In a piston pump a spring presses a retainer plate forward, and the plate tilts as the flow changes. We need the piece between them, on which the plate swivels. It turns with the shaft and slides along it.

Distances are forward from the pivot centre. The plate's seat is a sphere of 22.02 mm radius round that centre. In the plate's own frame it lies between 6.6 and 9.5 mm, and the plate tilts by up to 17.5°.

The shaft has a spline of module 0.7, 42 teeth, 25°, 30.8 mm outside, which starts at 14 mm. From behind, three 2.5 mm pins on a 17.4 mm radius push with 560 N in all; their tips stand at 5.5 mm. The barrel's hub, 39 mm across, ends at 4 mm and must keep 1.5 mm of float.

It runs in oil at up to 3,000 rpm. Yearly need: 3,000.

The plate rubs on this piece at every turn while tilted, so it is turned from 31CrMoV9, broached, nitrided and ground to a sphere of 22 mm radius.

How much sphere is needed follows from the tilt. The seat lies 64.5 to 72.6° from the plate's axis. Tilting by 17.5° shifts that to between 47 and 90° from the shaft's axis. The ball therefore starts 15 mm forward of the centre, which is 47°, and runs back to the centre plane, which is 90°.

The hub is in the way there, so the rear is a hollow skirt of 39.6 mm bore that reaches over the 39 mm hub. Its floor stands at 5.5 mm, where the pins push, and leaves the 1.5 mm of float.

The spline runs through the rest. At the front edge only about 0.5 mm remains outside its roots. That is thin, but the spline only turns the ball against friction.

The part in CadQuery (millimetres):

```python
"""Retainer ball. The origin is the pivot centre and z runs backward along the shaft, so distances forward are negative here."""

from math import acos, asin, cos, degrees, radians, sin, sqrt, tan
import cadquery as cq

MODULE = 0.7
TEETH = 42
PRESSURE_ANGLE = 25
BACKLASH = 0.2
HUB_BORE = 28.1
HUB_SPLINE_D = 31.1
HUB_D = 39
HUB_FACE = -4
DOME_R, DOME_FRONT, SKIRT_BORE = 22, -15, HUB_D + 0.6  # the ball's skirt reaches over the hub, so that it bears the retainer's whole seat at full tilt
FLOAT = 1.5  # that the barrel spring takes up, either way
DOME_BACK = HUB_FACE - FLOAT


def polar(r, angle):
    return r * cos(radians(angle)), r * sin(radians(angle))


def spline(outside, root, play):
    """The involute spline's section; play is added to the thickness of each tooth."""
    pitch_r = MODULE * TEETH / 2
    base_r = pitch_r * cos(radians(PRESSURE_ANGLE))
    roll = lambda r: acos(min(base_r / r, 1))
    involute = lambda r: degrees(tan(roll(r)) - roll(r))
    half = lambda r: 90 / TEETH + degrees(play / 2 / pitch_r) + involute(pitch_r) - involute(r)
    radii, step = (root / 2, pitch_r, outside / 2), 360 / TEETH
    section = cq.Workplane("XY").moveTo(*polar(radii[0], -half(radii[0])))
    for a in (k * step for k in range(TEETH)):
        up, down = ([polar(r, a + side * half(r)) for r in radii] for side in (-1, 1))
        section = (
            section.threePointArc(up[1], up[2])
            .threePointArc(polar(radii[2], a), down[2])
            .threePointArc(down[1], down[0])
            .threePointArc(polar(radii[0], a + step / 2), polar(radii[0], a + step - half(radii[0])))
        )
    return section.close()


def hub_spline():
    return spline(HUB_SPLINE_D, HUB_BORE, BACKLASH / 2)


def chord(r, z):
    return 2 * sqrt(r * r - z * z)


front_angle = degrees(asin(DOME_FRONT / DOME_R))

ball = (
    cq.Workplane("XZ")
    .moveTo(0, DOME_FRONT)
    .lineTo(chord(DOME_R, DOME_FRONT) / 2, DOME_FRONT)
    .threePointArc(polar(DOME_R, front_angle / 2), (DOME_R, 0))
    .lineTo(SKIRT_BORE / 2, 0)
    .lineTo(SKIRT_BORE / 2, DOME_BACK)
    .lineTo(0, DOME_BACK)
    .close()
    .revolve(360, (0, 0), (0, 1))
    .cut(hub_spline().extrude(DOME_FRONT))
)

result = ball
```
